- Fixed foot of a robot arm; 300 a year, in oil mist.
- Datum: centre of the underside; x rear, z up; mm.
- Floor: four M16 anchors on a 330 square; 12 mm pins at (165, -130) and (-165, 130).
- Slewing reducer: output face at z 118, Ø176, ten M10 screws from below on Ø130, Ø8 dowel at (61.8, -20.1). Body: Ø250 above z 146, Ø194 above 124.
- Cable tube from below: Ø62 pilot, flange at z 100, four M5 on Ø73. Its cables loop underneath at radius 142 and leave rearward.
- Connector plate at x 316: M5 at y 0 and ±92, z 8.5 and 132.5.
- Battery box at x 281, z 141: M5 at ±13, ±72 from its centre. Its lead passes a Ø10 hole at (281, 72).
- Zeroing pin for slewing: Ø6 at (202, 62), from z 141 down.
- Under the deck, at z 100: M6 earth screw at (72.3, -23.5); M8 × 1 for the reducer's grease hose at (48.5, 0), joined to the reducer's hollow by a slot in the deck's top.
- Stop block at (210, 0), foot 36 × 84, takes 11.7 kN sideways. Turret: above z 168; beyond radius 190, above 147.
- Peak torques: 1,960 N m at the shoulder's axis, z 500, which makes 3,260 N m tilting at the floor; 2,450 N m slewing.

The base doesn't move, so weight costs nothing in the drives. Grey iron is cheap and stiff, and sand casting gives drum, foot and cable tunnel in one piece. One core forms the room under the deck and the tunnel to the rear.

The foot is 368 mm square and 27 mm thick under the anchors' heads. The shoulder's drive peaks at 1,960 N m, 0.5 m above the floor. With the arm upright and its mass taken at the elbow, 0.745 m higher, it also pushes there with 1,960 / 0.745 = 2.6 kN, so the floor takes 1,960 + 2,600 × 0.5 = 3,260 N m. Tilting about the foot's edge, this pulls two anchors with 3,260 / (2 × 0.349) = 4.7 kN each. The drum's walls are about 8 mm. The deck is 18 mm thick under the reducer's face, which sits in a 3 mm deep register. The tunnel's mouth has an 18 mm rim for the plate's threads.

The stop block is let into a pocket 16 mm deep. The flat contact at its end is 19 × 16 mm, so 11.7 kN presses with 38 N/mm², and the screws only hold the block down. The roof is thicker under this pocket. Seats are milled, and the small holes are drilled in a jig.

The model, in build123d:

```python
"""Base."""

import math
from collections import namedtuple
from functools import cache
from build123d import *

FLOOR = Location()  # base and turret: on J1, at the floor
DRAFT = 1.5
STOCK = 2
LEAD_IN = 0.5
SEAL_LEAD = (1.5, 30)
SHEET = 3.04
PLATE = 4.76
GASKET = 1
TERMINAL = 1
PITCH = {3: 0.5, 4: 0.7, 5: 0.8, 6: 1, 8: 1.25, 10: 1.5, 12: 1.75, 16: 2, 32: 1.5}
CLEARANCE = {3: 3.4, 4: 4.5, 5: 5.5, 6: 6.6, 8: 9, 10: 11, 16: 18}
CAP, BUTTON = "ISO4762", "ISO7380"
GREASE_D = 8
GREASE_PITCH = 1
ZERO_PIN = 6
Cycloidal = namedtuple("Cycloidal", "ratio flange thick spigot back nose output length bore case_circle case_count case_d hub_circle hub_count hub_d")
J1_GEAR = Cycloidal(36.75, 250, 22, 200, 22, 44, 176, 50, 84, 230, 12, 10, 130, 10, 10)  # hollow, 100C class
J2_GEAR = Cycloidal(121, 189, 18, 160, 34, 28, 134, 38, 44, 174, 16, 8, 100, 12, 10)  # 80N class
STOP_FOOT = (36, 84, 20)
STOP_CORNER = 8
STOP_SUNK = 16
STOP_HOLES = 62
FOOT, FOOT_HEIGHT, FOOT_CORNER, ANCHOR_SQUARE = 368, 27, 18, 330
DRUM, DRUM_TOP, BASE_WALL = 378, 164, 8
DECK_TOP, DECK, DECK_D, SEAT_D = 118, 18, 272, 186
TUNNEL_END, TUNNEL_WIDTH, TUNNEL_TOP, TUNNEL_RIM = 316, 204, 141, 16
BATTERY_X = 281
BATTERY_FLOOR = 6
BATTERY_PORT_Y = 72
STOP_RADIUS, TUNNEL_FLAT, ROOF_BOSS, J1_ZERO_AT = 210, 190, (236, 84, 105), (202, 62)  # the boss by its end, half width and underside
LOCATING_AT = (165, 130)
DRAIN_R = 48.5
DRAIN_SLOT = (34, 47, 6.5, 10)
TUBE_D = 60
TUBE_CIRCLE = 73
TUBE_PILOT = 62
CHEEK_FAR = 78
LEDGE_Z = 362
BRACKET_X = 118
BRACKET_Y = -58
BRACKET_HOLE_X = 22
J2_HUB_Y = CHEEK_FAR + J2_GEAR.length
HUB_WALL = 16
ELBOW_EARTH_AT = (56, -26, -20)
WAYS = {"+X": (1, 0, 0), "-X": (-1, 0, 0), "+Y": (0, 1, 0), "-Y": (0, -1, 0), "+Z": (0, 0, 1), "-Z": (0, 0, -1)}
Holes = namedtuple("Holes", "places d depth kind fine mouth", defaults=[None, None])
Screws = namedtuple("Screws", "standard d length grip places")  # places: under the heads
Dowel = namedtuple("Dowel", "d length place link", defaults=[None])


def facing(way, x=0, y=0, z=0):
    """A place whose z points that way."""
    return Plane((x, y, z), x_dir=(0, 1, 0) if way[1] == "X" else (1, 0, 0), z_dir=WAYS[way]).location


def polar(radius, angle):
    return radius * math.cos(math.radians(angle)), radius * math.sin(math.radians(angle))


def spots(place, points):
    return [place * Pos(x, y) for x, y in points]


def ring(place, circle, count, start=0):
    return spots(place, [polar(circle / 2, start + 360 * k / count) for k in range(count)])


def corners(place, width, height):
    return spots(place, [(i * width / 2, j * height / 2) for i, j in ((1, 1), (-1, 1), (-1, -1), (1, -1))])


def behind(place, distance):
    """The place on the other face of a wall, looking the other way."""
    return place * Pos(0, 0, -distance) * Rot(180, 0, 0)


def passing(screws, mount=FLOOR, depth=None):
    """Clearance holes for the screws, in a piece that sits at mount."""
    return Holes([mount.inverse() * p for p in screws.places], CLEARANCE[screws.d], depth or screws.grip + 1, "plain")


def tapped(screws, mount=FLOOR, through=None):
    """Tapped holes for the screws: blind, or through a wall of that thickness."""
    places = [mount.inverse() * p * Pos(0, 0, -screws.grip) for p in screws.places]
    blind = math.ceil(screws.length - screws.grip + 1.5 * PITCH[screws.d])
    return Holes(places, screws.d, through or blind, "tapped through" if through else "tapped")


def clocked(dowel, mount=FLOOR):
    """The dowel's hole in the link."""
    return Holes([mount.inverse() * behind(dowel.place, 0)], dowel.d, dowel.length / 2 + 0.5, "reamed")


def pitch(holes):
    return holes.fine or PITCH[holes.d]


def pilot(holes):
    """Diameter and depth of the hole that is drilled first."""
    if holes.kind.startswith("tapped"):
        return math.ceil(10 * (holes.d - pitch(holes)) - 0.5) / 10, holes.depth + 2 * pitch(holes)
    return (holes.d - 0.2, holes.depth + 0.5) if holes.kind == "reamed" else (holes.d, holes.depth)


J2_HUB = facing("+Y", 0, J2_HUB_Y)
TUBE_SEAT = Pos(0, 0, DECK_TOP - DECK)
CONNECTOR_FACE = facing("+X", TUNNEL_END, 0, TUNNEL_TOP / 2)
BATTERY_SEAT = Pos(BATTERY_X, 0, TUNNEL_TOP + GASKET)
BRACKET_SEAT = Pos(BRACKET_X, BRACKET_Y, LEDGE_Z)
EARTH_SEATS = [behind(TUBE_SEAT, 0) * Rot(0, 0, 18) * Pos(76, 0), BRACKET_SEAT * Pos(-BRACKET_HOLE_X, 0, SHEET) * Rot(0, 0, 180),
               J2_HUB * Pos(-8, 18, HUB_WALL), facing("+X", *ELBOW_EARTH_AT) * Rot(0, 0, 90)]  # the base's is the first, under the deck; the others are on the moving links
J1_STOP = Pos(STOP_RADIUS, 0, TUNNEL_TOP)
J1_HOSE = behind(TUBE_SEAT, 0) * Pos(DRAIN_R, 0)


def hub_screws(gear, hub, wall, length):
    return Screws(CAP, gear.hub_d, length, wall, ring(hub * Pos(0, 0, wall), gear.hub_circle, gear.hub_count))


def hub_dowel(gear, hub):
    return Dowel(gear.hub_d - 2, 2 * gear.hub_d, hub * Rot(0, 0, 180 / gear.hub_count) * Pos(gear.hub_circle / 2, 0))


def stop_screws(stop):
    return Screws(CAP, 10, 25, STOP_FOOT[2] - 10.5, ring(stop * Pos(0, 0, STOP_FOOT[2] - 10.5 - STOP_SUNK), STOP_HOLES, 2, 90))


ANCHOR_SCREWS = Screws(CAP, 16, FOOT_HEIGHT, FOOT_HEIGHT, corners(Pos(0, 0, FOOT_HEIGHT), ANCHOR_SQUARE, ANCHOR_SQUARE))  # drawn down to the floor
CONNECTOR_SCREWS = Screws(BUTTON, 5, 16, PLATE + GASKET, spots(CONNECTOR_FACE * Pos(0, 0, PLATE + GASKET), [(y, z) for y in (-92, 0, 92) for z in (-62, 62)]))
BATTERY_SCREWS = Screws(CAP, 5, 16, BATTERY_FLOOR + GASKET, corners(BATTERY_SEAT * Pos(0, 0, BATTERY_FLOOR), 26, 144))
TUBE_SCREWS = Screws(CAP, 5, 16, 6, ring(behind(TUBE_SEAT, 6), TUBE_CIRCLE, 4, 45))
BASE_EARTH_SCREW, TURRET_EARTH_SCREW, ARM_EARTH_SCREW, ELBOW_EARTH_SCREW = (
    Screws(CAP, 6, length, TERMINAL + sheet, [seat * Pos(0, 0, TERMINAL)]) for seat, length, sheet in zip(EARTH_SEATS, (10, 12, 10, 10), (0, SHEET, 0, 0)))
J1_HUB_SCREWS = hub_screws(J1_GEAR, facing("-Z", z=DECK_TOP), DECK, 35)
J1_STOP_SCREWS = stop_screws(J1_STOP)
J1_DOWEL = hub_dowel(J1_GEAR, facing("-Z", z=DECK_TOP))


def rounded(*points):
    """A face through corners (x, y) or (x, y, radius)."""
    turns = []
    for before, corner, after in zip(points[-1:] + points[:-1], points, points[1:] + points[:1]):
        at, radius = Vector(*corner[:2]), corner[2] if len(corner) > 2 else 0
        back, on = (Vector(*before[:2]) - at).normalized(), (Vector(*after[:2]) - at).normalized()
        half = math.radians(back.get_angle(on)) / 2
        turns.append((at + back * (radius / math.tan(half)), at + (back + on).normalized() * (radius / math.sin(half) - radius), at + on * (radius / math.tan(half))))
    return closed(turns)


def closed(turns):
    """A face bounded by arcs (start, middle, end) and the straights between them."""
    edges = []
    for (start, middle, end), following in zip(turns, turns[1:] + turns[:1]):
        if (end - start).length > 1e-6:
            edges.append(Edge.make_three_point_arc(start, middle, end))
        if (following[0] - end).length > 1e-6:
            edges.append(Edge.make_line(end, following[0]))
    face = Face(Wire(edges))
    return face if face.normal_at().Z > 0 else -face


def oblong(width, height, radius=0, x=0, y=0):
    return rounded(*[(x + i * width / 2, y + j * height / 2, radius) for i, j in ((1, 1), (-1, 1), (-1, -1), (1, -1))])


def between(x0, x1, y0, y1, radius=0):
    return oblong(x1 - x0, y1 - y0, radius, (x0 + x1) / 2, (y0 + y1) / 2)


def disc(d, x=0, y=0):
    return Face(Wire.make_circle(d / 2, Plane((x, y, 0))))


def pad(sketch, start, end, place=FLOOR, draft=0, edge=0, mode=Mode.ADD):
    """Extrudes the sketch along z of the place from start to end; it narrows by the draft, and its far edge is rounded."""
    with BuildPart() as feature:
        extrude(sketch, abs(end - start), taper=draft)
        if edge:
            fillet(feature.faces().sort_by(Axis.Z)[-1].edges(), edge)
    add(place * Pos(0, 0, start) * (feature.part if end > start else feature.part.mirror(Plane.XY)), mode=mode)


def cut(sketch, start, end, place=FLOOR, draft=0, edge=0):
    pad(sketch, start, end, place, draft, edge, Mode.SUBTRACT)


def revolved(points, place=FLOOR, mode=Mode.ADD):
    """Revolves a half section of corners (diameter, z) or (diameter, z, radius) about z of the place."""
    with BuildPart() as feature:
        revolve(Plane.XZ * rounded(*[(p[0] / 2, *p[1:]) for p in points]), Axis.Z)
    add(place * feature.part, mode=mode)


def flared(d, length, angle):
    """The mouth of a lead-in to that diameter."""
    return d + 2 * length * math.tan(math.radians(angle))


def bored(place, *lands, lead=(LEAD_IN, 45)):
    """Bores lands (diameter, depth) in from the face at the place, with a lead-in (length, angle) at its mouth."""
    mouth = flared(lands[0][0], *lead)
    depth, points = lead[0], [(0, 4), (mouth, 4), (mouth, 0)]
    for d, deeper in lands:
        points, depth = points + [(d, -depth), (d, -deeper)], deeper
    revolved(points + [(0, -depth)], place, Mode.SUBTRACT)


def drilled(*patterns):
    drills = []
    for holes in patterns:
        core, depth = (holes.d, holes.depth) if holes.kind == "tapped through" else pilot(holes)
        core = holes.d if holes.kind == "reamed" else core
        neck = [(holes.d, -holes.depth), (core, -holes.depth)] if core < holes.d else []
        with BuildPart() as drill:
            revolved([(0, 0.1), (holes.d, 0.1), *neck, (core, -depth), (0, -depth - 0.3 * core)])
            if holes.mouth:
                revolved([(0, 3), (holes.mouth + 6, 3), (0, -holes.mouth / 2)])
        drills += [place * drill.part for place in holes.places]
    add(drills, mode=Mode.SUBTRACT)


BATTERY_PORT = Holes([BATTERY_SEAT * Pos(0, BATTERY_PORT_Y, BATTERY_FLOOR + 1.5)], 10, 25, "plain")
LOCATING_HOLES = Holes(spots(facing("-Z"), [LOCATING_AT, [-v for v in LOCATING_AT]]), 12, 14, "reamed")  # for two pins in the floor plate
BASE_HOLES = [passing(J1_HUB_SCREWS), tapped(TUBE_SCREWS), tapped(CONNECTOR_SCREWS), tapped(BATTERY_SCREWS, through=16), passing(ANCHOR_SCREWS),
              tapped(BASE_EARTH_SCREW), tapped(J1_STOP_SCREWS, through=21), BATTERY_PORT, clocked(J1_DOWEL), LOCATING_HOLES,
              Holes([Pos(*J1_ZERO_AT, TUNNEL_TOP)], ZERO_PIN, 12, "reamed"), Holes([J1_HOSE], GREASE_D, 11, "tapped", GREASE_PITCH)]
ANCHOR_SPOT, BASE_PILOT = 28, 3


@cache
def base_outside():
    half = TUNNEL_WIDTH / 2 + 2
    with BuildPart() as body:
        pad(oblong(FOOT, FOOT, FOOT_CORNER), -STOCK, FOOT_HEIGHT + 1, draft=DRAFT, edge=3)
        pad(between(60, TUNNEL_END + 20, -half, half), -STOCK, TUNNEL_TOP + STOCK, draft=DRAFT, edge=2)
        cut(oblong(400, 400), STOCK, 30, CONNECTOR_FACE)
        for side in (1, -1):  # the mouth's upright corners are cast with a chamfer, which leaves them broken once it is faced
            cut(rounded((-LEAD_IN - 1, side), (5, side), (5, -side * (5 + LEAD_IN))), -5, TUNNEL_TOP + 10, Pos(TUNNEL_END, side * half, -STOCK) * Rot(side * DRAFT, 0, 0))
        revolved([(0, -STOCK), (DRUM, -STOCK), (DRUM - 7, DRUM_TOP, 3), (0, DRUM_TOP)])
        revolved([(0, DECK_TOP + BASE_PILOT + STOCK), (SEAT_D + 4, DECK_TOP + BASE_PILOT + STOCK), (SEAT_D + 20, DECK_TOP - 3), (DECK_D - 6, DECK_TOP - 3, 10),
                  (DRUM - 24, DRUM_TOP), (DRUM - 24, DRUM_TOP + 1), (0, DRUM_TOP + 1)], mode=Mode.SUBTRACT)
    return body.part


@cache
def base_room():
    """Under the deck and through the tunnel."""
    inside, under = DRUM - 2 * BASE_WALL, DECK_TOP - DECK
    with BuildPart() as room:
        tunnel = facing("+X", 0, 0, TUNNEL_TOP / 2)
        pad(oblong(TUNNEL_WIDTH - 2 * BASE_WALL - 4, TUNNEL_TOP - 2 * BASE_WALL - 4, 10, 0, -1), 120, TUNNEL_END - TUNNEL_RIM, tunnel)
        cut(disc(inside - 20), 0, DRUM_TOP)
        cut(between(120, ROOF_BOSS[0], -ROOF_BOSS[1], ROOF_BOSS[1], 6), TUNNEL_TOP, ROOF_BOSS[2], edge=4)  # leaves a boss under the stop
        revolved([(0, -30), (inside - 2, -30), (inside, -STOCK), (inside - 6, DRUM_TOP - 8, 4), (DECK_D + 2, under + 5, 15), (SEAT_D, under + 5),
                  (SEAT_D - 30, under - STOCK), (TUBE_D - 8, under - STOCK), (TUBE_D - 10, DRUM_TOP - 20), (0, DRUM_TOP - 20)])
        pad(oblong(TUNNEL_WIDTH - 2 * TUNNEL_RIM - 4, TUNNEL_TOP - 2 * TUNNEL_RIM - 4, 10), TUNNEL_END - 2 * TUNNEL_RIM, TUNNEL_END + 14, tunnel)
    return room.part


def drain_slot(inset=0):
    start, end, width, _ = DRAIN_SLOT
    return between(start + inset, end - inset, inset - width / 2, width / 2 - inset, width / 2 - inset)


with BuildPart() as base:
    add(base_outside())
    add(base_room(), mode=Mode.SUBTRACT)
    cut(oblong(900, 900), 0, -10)
    cut(oblong(400, 400), 0, 20, CONNECTOR_FACE)
    cut(between(TUNNEL_FLAT, 400, -200, 200), TUNNEL_TOP, TUNNEL_TOP + 10)
    cut(oblong(*STOP_FOOT[:2], STOP_CORNER), 0, -STOP_SUNK, J1_STOP)
    cut(drain_slot(), DECK_TOP, DECK_TOP - DRAIN_SLOT[3])
    cut(disc(SEAT_D + 30), DECK_TOP + BASE_PILOT, DECK_TOP + 20)
    cut(disc(SEAT_D - 10), DECK_TOP - DECK, 50)
    bored(Pos(0, 0, DECK_TOP + BASE_PILOT), (J1_GEAR.output, BASE_PILOT))
    bored(behind(TUBE_SEAT, 0), (TUBE_PILOT, DECK + 1), lead=SEAL_LEAD)
    for place in ANCHOR_SCREWS.places:
        cut(disc(ANCHOR_SPOT), 0, 3, place)
    drilled(*BASE_HOLES)

result = base.part
```
